Two stepper motors lie back to back and drive a wheel each. Your part joins them into one stiff axle and lines up their shafts while they are being screwed down; the motors are laid in from above.

Datum is the shaft line, midway between the motors. The motor faces are at 32.5 mm to either side. Each motor is 35.2 mm square, its face edges bevelled 0.4 mm, with a pilot 22 mm in diameter and 2 mm high round the shaft. Free for you are two M3 tapped holes per face, 13 mm below the shaft and 13 mm to front and rear. Other parts use the upper ones, so stay below the shaft line.

A turning hub starts 2.5 mm outside each face. The wheel starts at 4 mm, but is hollow out to 24 mm radius. Keep within 24 mm below the shaft line for ground clearance.

When the vehicle drops onto one wheel, the joint between the motors sees 2,800 N mm of bending without yielding. Dry rooms, 500 a year.

A U of sheet steel fits: a floor under both motors and a cheek against each face. The floor is 22 mm wide and 2 mm thick, which gives 22 x 2² / 6 = 14.7 mm³ and 191 MPa in the drop, against 235 for S235. Sheet of 1.5 mm would see about 340 MPa.

Each cheek has an open saddle of 22.2 mm for the pilot, so the motors drop in and are centred within 0.1 mm before any screw is tight. The cheeks end 5.8 mm below the shaft line. An arm at the front of each reaches the forward screw hole.

The floor lies 1.7 mm under the motors, enough for their bevelled edges to clear the 2 mm inside bend. Its underside is 21.3 mm below the shafts.

The blank is laser-cut and bent. The four 3.2 mm holes are drilled afterwards in a jig that sits in the saddles, so bending errors don't shift them. Zinc plating is enough indoors.

CAD program (CadQuery, mm):

```python
"""Motor cradle. Ties the two motors into one axle by their pilots and lower holes; z = 0 is its underside."""

import math

import cadquery as cq

MOTOR_W, MOTOR_GAP, MOTOR_PITCH = 35.2, 1, 26
FRONT_L = 7
CORE_L = 17
REAR_L = 8
PILOT_D = 22
MOTOR_L = FRONT_L + CORE_L + REAR_L
FACE_X = MOTOR_GAP / 2 + MOTOR_L
M3_HOLE = 3.2
SHEET_T, SHEET_R, SHEET_CORNER = 2, 2, 2  # thickness, inside bend radius, corner radius
CRADLE_GAP, CRADLE_FRONT, CRADLE_BACK, CRADLE_ARM, CRADLE_H, SADDLE_D = 1.7, -4, 18, -17, 15.5, PILOT_D + 0.2
CRADLE_AXLE = SHEET_T + CRADLE_GAP + MOTOR_W / 2
PITCH = 2.54


def row(count, pitch=PITCH):
    return [(k - (count - 1) / 2) * pitch for k in range(count)]


def angle_section(workplane, thickness, radius, foot):
    """A strip bent square: its outer corner at the origin, its foot along x and its upright along y."""
    out = radius + thickness
    outer_mid = out - out * math.sqrt(0.5)
    inner_mid = out - radius * math.sqrt(0.5)
    return (
        workplane.moveTo(foot, 0)
        .lineTo(out, 0)
        .threePointArc((outer_mid, outer_mid), (0, out))
        .lineTo(thickness, out)
        .threePointArc((inner_mid, inner_mid), (out, thickness))
        .lineTo(foot, thickness)
        .close()
    )


BEND_OUT = SHEET_R + SHEET_T


def cradle_cheek():
    """Seen along the axle, from the end of the bend upward: a saddle for the motor's pilot, and an arm to its front hole."""
    root = BEND_OUT + SHEET_T / 2
    cheek = (
        cq.Workplane("YZ", origin=(-FACE_X, 0, 0))
        .moveTo(CRADLE_FRONT, BEND_OUT)
        .lineTo(CRADLE_BACK, BEND_OUT)
        .lineTo(CRADLE_BACK, CRADLE_H)
        .lineTo(CRADLE_ARM, CRADLE_H)
        .lineTo(CRADLE_ARM, root)
        .lineTo(CRADLE_FRONT - SHEET_T / 2, root)
        .tangentArcPoint((CRADLE_FRONT, BEND_OUT), relative=False)
        .close()
        .extrude(-SHEET_T)
        .edges("|X and (>Z or <Y)")
        .fillet(SHEET_CORNER)
    )
    saddle = cq.Workplane("YZ").center(0, CRADLE_AXLE).circle(SADDLE_D / 2).extrude(-2 * FACE_X)
    return cheek.cut(saddle)


CRADLE_HOLES = [(y, CRADLE_AXLE - MOTOR_PITCH / 2) for y in row(2, MOTOR_PITCH)]

foot = angle_section(
    cq.Workplane("XZ", origin=(-FACE_X - SHEET_T, CRADLE_BACK, 0)), SHEET_T, SHEET_R, FACE_X + SHEET_T
).extrude(CRADLE_BACK - CRADLE_FRONT)
holes = cq.Workplane("YZ").pushPoints(CRADLE_HOLES).circle(M3_HOLE / 2).extrude(-2 * FACE_X)

cradle = foot.union(cradle_cheek().cut(holes)).mirror("YZ", union=True)

result = cradle
```
